This shaft turns the thumb of a prosthetic hand sideways, and must hold it there when the motor is off. 1,000 a year.

Datum along its axis is the middle of the bronze wheel it drives: 26 right-hand teeth of 20°, module 0.6, 11.42 mm from axis to axis. On one side, 8.5 mm away, is the face of a geared motor with a 2.5 mm shaft, 5.5 mm long, with a flat 1.0 mm off its axis. On the other side two flanged ball bearings of 4 mm bore stand back to back from 6.0 to 11.1 mm, 0.1 mm apart, their flanges outward on the two faces of a wall. They must take the thrust both ways, so that the motor bears none.

The shaft goes in from the motor's side, through a 9.1 mm hole. A knock on the thumb loads the wheel with up to 1.2 N m before a clutch slips. Greased.

To hold without current, the thread must be flatter than its friction angle. A single start of module 0.6 on a 7.2 mm pitch diameter climbs at 4.8°, against 7.3° for greased steel on bronze. It is also 8.4 mm across, so it passes the 9.1 mm hole.

The worm is turned in one piece from stainless 303, passivated. The thread is 7 mm long. On the motor's side a hub has a 2.52 mm bore, 5.7 mm deep, and an M1.6 set screw on the shaft's flat. On the other side a 4 mm journal carries both bearings between a shoulder at 6.0 mm and a clip's groove at 11.1 mm. Those two faces take the thrust.

A knock of 1.2 N m makes 1,200 / 7.8 = 154 N along the axis. With its offset and the push between the teeth, that bends the journal at the shoulder with about 145 MPa, even if the motor's shaft gives no support.

CAD program (CadQuery, mm):

```python
"""Worm."""

import math
import cadquery as cq

RUN = 0.04
WORM_CLIP = (3.2, 7, 0.6)
BEARING_F684 = (4, 5.2, 7.5, 9, 2.5)  # bore, over the inner ring, inside the outer ring, outside, width
FLANGE_T = 0.6
MOTOR_SHAFT = 2.5
MOTOR_SHAFT_L = 5.5
POST = (-20, -22.4)  # the wheel's axis, in the hand's x and y
WORM_MODULE = 0.6
WORM_PITCH_D = 7.2
WORM_LEAD = math.pi * WORM_MODULE
WORM_HALF = 3.5
WORM_NECK = 5.5
WORM_HUB = 2.5
MOTOR_FACE_X = -11.5
END_WALL = (-30.5, -26.6)

WORM_R, WORM_ROOT_R, WORM_JOURNAL_R = WORM_PITCH_D / 2 + WORM_MODULE, WORM_PITCH_D / 2 - 1.2 * WORM_MODULE, BEARING_F684[0] / 2
WORM_START, WORM_SHOULDER = POST[0] - MOTOR_FACE_X + 0.4, POST[0] - END_WALL[1] - FLANGE_T
WORM_CLIP_Z = POST[0] - END_WALL[0] + FLANGE_T  # two bearings between shoulder and clip take the thrust both ways, and spare the motor
WORM_CLIP_END = WORM_CLIP_Z + WORM_CLIP[2] + 0.05
WORM_END, WORM_TURNS = WORM_CLIP_END + 1.2, 5
WORM_BORE = (MOTOR_SHAFT + RUN / 2, MOTOR_SHAFT_L + 0.2)  # diameter, depth
WORM_SET_HOLE = (1.6, 3.3)
WORM_PROFILE = [(0, WORM_START), (WORM_R, WORM_START), (WORM_R, WORM_START + WORM_HUB), (WORM_NECK / 2, WORM_START + WORM_HUB), (WORM_NECK / 2, -WORM_HALF), (WORM_R, -WORM_HALF), (WORM_R, WORM_HALF), (WORM_NECK / 2, WORM_HALF),
                (WORM_NECK / 2, WORM_SHOULDER), (WORM_JOURNAL_R, WORM_SHOULDER), (WORM_JOURNAL_R, WORM_CLIP_Z), (WORM_CLIP[0] / 2, WORM_CLIP_Z), (WORM_CLIP[0] / 2, WORM_CLIP_END),
                (WORM_JOURNAL_R, WORM_CLIP_END), (WORM_JOURNAL_R, WORM_END - 0.3), (WORM_JOURNAL_R - 0.3, WORM_END), (0, WORM_END)]
WORM_GAP_ROOT = WORM_LEAD / 2 + 0.01 - 2 * (WORM_PITCH_D / 2 - WORM_ROOT_R) * math.tan(math.radians(20))

out = WORM_R + 0.2
low, high = WORM_GAP_ROOT / 2, WORM_GAP_ROOT / 2 + (out - WORM_ROOT_R) * math.tan(math.radians(20))
helix = cq.Wire.makeHelix(WORM_LEAD, WORM_TURNS * WORM_LEAD, WORM_ROOT_R)
groove = (
    cq.Workplane("XZ")
    .polyline([(WORM_ROOT_R, -low), (out, -high), (out, high), (WORM_ROOT_R, low)])
    .close()
    .sweep(cq.Workplane(obj=helix), isFrenet=True)
    .translate((0, 0, -WORM_TURNS / 2 * WORM_LEAD))
)

bore = cq.Workplane("XY", origin=(0, 0, WORM_START)).circle(WORM_BORE[0] / 2).extrude(WORM_BORE[1])
set_hole = (
    cq.Workplane("XZ", origin=(0, -WORM_R, WORM_START + WORM_HUB / 2))
    .circle(WORM_SET_HOLE[0] / 2)
    .extrude(-WORM_SET_HOLE[1])
)

result = (
    cq.Workplane("XZ")
    .polyline(WORM_PROFILE)
    .close()
    .revolve(360, (0, 0), (0, 1))
    .cut(groove)
    .cut(bore)
    .cut(set_hole)
)
```
